An airspeed probe, a straight 6 mm tube, sticks out of the nose of a drone and has to point exactly forwards. Hold it inside the nose. With distances aft from the nose and heights above the ground, the tube lies on the centre line at a height of 543 mm and its tip is 10 mm ahead of the nose. The fuselage's roof slopes above it: its inside is at about 553 mm at station 70 and 566 mm at station 92. Ahead of that, at about station 55, the tube passes out through a 6.1 mm hole in the roof. A hose nipple, 4 mm in diameter, leaves the tube sideways at station 97.5 and must stay free. Allow for a 20 N knock on the tip during handling. The maker needs 60 a year.

The tube needs a long enough grip to hold its direction, and the only structure near it is the sloping roof. So the mount is a small block that hangs from the roof: 36 mm wide, 22 mm long, with a 6.1 mm bore for a glued tube. Printed holes come out a tenth or two small, so the bore is drilled out to size.

It runs from station 70 to 92, which leaves 3.5 mm to the hose nipple. The tip is then 80 mm ahead of the block. A 20 N knock makes about 1,800 N mm at its middle, or some 4 MPa of pressure at the ends of the bore, which PA12 bears easily.

The top copies the double curve of the roof, so it beds in a thin glue line across both halves of the nose and, with the hole in the roof, sets the tube's slope. That surface is why I print the block. It does not set the heading: the roof is curved almost alike along and across, and a turn of 5 degrees opens the glue line by only some 0.02 mm. So hold the tip within 1 mm of the centre line while the glue sets; it lies 65 mm ahead of the hole, which keeps the tube within 1 degree. The underside is flat, 8 mm below the tube's axis.

CAD program (CadQuery, mm):

```python
"""Pitot mount."""

from math import cos, hypot, radians, sin, sqrt
import cadquery as cq

BODY_WALL = 0.5
BOND = 0.1  # glue line
FIT = 0.05  # between the block and the skin that it is bonded to
DRAFT = 0.012  # slope of the faces that lie along a mould's pull
BODY = [(0, 6, 466, 476), (8, 34, 448, 496), (30, 68, 428, 522), (100, 116, 398, 571), (250, 152, 373, 631), (450, 167, 358, 682),
        (750, 168, 349, 717), (1100, 160, 345, 718), (1450, 148, 344, 696), (1800, 134, 348, 662), (2150, 119, 358, 628),
        (2450, 103, 378, 602), (2685, 88, 400, 584)]
FULLNESS = 0.045  # how far the section stands outside an ellipse at its shoulders


def along(rows, s, ease=lambda v: v):
    """The row at station s, on fair curves that pass through the given rows and never overshoot them."""
    keys = [ease(r[0]) for r in rows]
    k = max([0] + [i for i, key in enumerate(keys[:-1]) if key <= ease(s)])
    step = keys[k + 1] - keys[k]
    t, out = (ease(s) - keys[k]) / step, []
    for c in range(1, len(rows[0])):
        rate = lambda i: (rows[i + 1][c] - rows[i][c]) / (keys[i + 1] - keys[i])

        def slope(i):
            if i in (0, len(rows) - 1):
                return rate(min(i, len(rows) - 2))
            p, q, a, b = rate(i - 1), rate(i), keys[i] - keys[i - 1], keys[i + 1] - keys[i]
            return 3 * (a + b) / ((a + 2 * b) / p + (2 * a + b) / q) if p * q > 0 else 0

        out.append((1 + 2 * t) * (1 - t) ** 2 * rows[k][c] + t * (1 - t) ** 2 * step * slope(k)
                   + t * t * (3 - 2 * t) * rows[k + 1][c] + t * t * (t - 1) * step * slope(k + 1))
    return out


def steps(a, b, count):
    return [a + (b - a) * k / count for k in range(count + 1)]


def crowded(a, b, count, first=0.0, last=0.0):
    """Stations from a to b that crowd toward the first and the last end, where the shape turns fastest."""
    return [a + (b - a) * (t - first * t * (1 - t) ** 2 + last * t * t * (1 - t)) for t in steps(0, 1, count)]


def curve(points):
    return cq.Edge.makeSpline(points, parameters=list(range(len(points))))


def body_lines(y, inset=0.0):
    """Half width, bottom and top of the fuselage at y, or of a face that lies inset inside its skin."""
    lines = lambda y: along(BODY, max(y, 0), sqrt)
    return [v + way * inset * hypot(1, b - a) for v, a, b, way in zip(lines(y), lines(y - 0.5), lines(y + 0.5), (-1, 1, -1))]


def oval(lines, angle):
    """x and z on the fuselage's section; the angle rises from the widest line."""
    half, bottom, top = lines
    a = radians(angle)
    r = 1 + FULLNESS * sin(2 * a) ** 2
    return half * r * cos(a), (top + bottom) / 2 + (top - bottom) / 2 * r * sin(a)


def body_point(y, angle, inset=0.0):
    x, z = oval(body_lines(y, inset), angle)
    return cq.Vector(x, y, z)


def body_loft(y0, y1, inset, past):
    """The port half of the fuselage; it runs past the centre plane by so many degrees, and its tip has draft."""
    stations = [t * t for t in crowded(sqrt(y0), sqrt(y1), 48, 0.2, 0.55)]

    def section(y):
        points = [body_point(y, a, inset) for a in steps(-90 - past, 90 + past, 18)]
        points = [p + cq.Vector(0, 3 * DRAFT * p.x * (y == stations[0]), 0) for p in points]
        return cq.Wire.assembleEdges([curve(points), cq.Edge.makeLine(points[-1], points[0])])
    return cq.Solid.makeLoft([section(y) for y in stations])


PITOT_MOUNT = (70, 92)
PITOT_Z = 543
PITOT_D = 6

start, end = PITOT_MOUNT
bore = (
    cq.Workplane("XZ", origin=(0, end, PITOT_Z))
    .circle((PITOT_D + BOND) / 2)
    .extrude(end - start)
)
mount = (
    cq.Workplane("XY", origin=(0, start, PITOT_Z - 8))
    .box(18, end - start, 48, centered=False)
    .intersect(cq.Workplane(obj=body_loft(start - 10, end + 10, BODY_WALL + FIT, 10)))
    .mirror("YZ", union=True)
    .cut(bore)
)

result = mount
```
